A vacuum pump of 100 m³/h draws on a steel tank through a hose of 42 mm bore. Design the connection on the tank that the hose pushes onto. It is welded to a flat steel cap, 5 mm thick, whose port will be cut to your bore. The hose needs at least 40 mm of straight length to grip, the pressure inside is 0.7 bar below the air outside, and the flow should stay under 30 m/s. We need 120 a year.

The hose fixes the outside at 42 mm, so what is left is wall and length. I take plain S235 tube with a 2 mm wall, which leaves a 38 mm bore. At 100 m³/h that is 0.0278 / 0.00113 = 24.5 m/s, under the limit of 30.

Outside pressure of 0.07 MPa on a 42 mm tube gives a hoop stress of only 0.07 x 21 / 2 = 0.7 MPa. Strength doesn't set the wall; 2 mm is there so that the tube can be welded to the 5 mm cap without burning through.

The length is 50 mm: 40 for the hose and 10 to keep it off the weld. Sawing to length is the only operation, and S235 welds to the cap without preparation.

The model, in build123d:

```python
"""Pump stub."""

from functools import cache
from build123d import *

STAND = (Align.CENTER, Align.CENTER, Align.MIN)
CUT = Mode.SUBTRACT
PUMP_STUB = (42, 50)
STUB_WALL = 2


def pin(d, z0, z1, mode=Mode.ADD, at=(0, 0)):
    """A round boss or hole along z."""
    with Locations((*at, min(z0, z1))):
        Cylinder(d / 2, abs(z1 - z0), align=STAND, mode=mode)


@cache
def make_pump_stub():
    return round_tube(PUMP_STUB, STUB_WALL)


def round_tube(size, wall):
    with BuildPart() as tube:
        pin(size[0], 0, size[1])
        pin(size[0] - 2 * wall, 0, size[1], CUT)
    return tube.part


result = make_pump_stub()
```
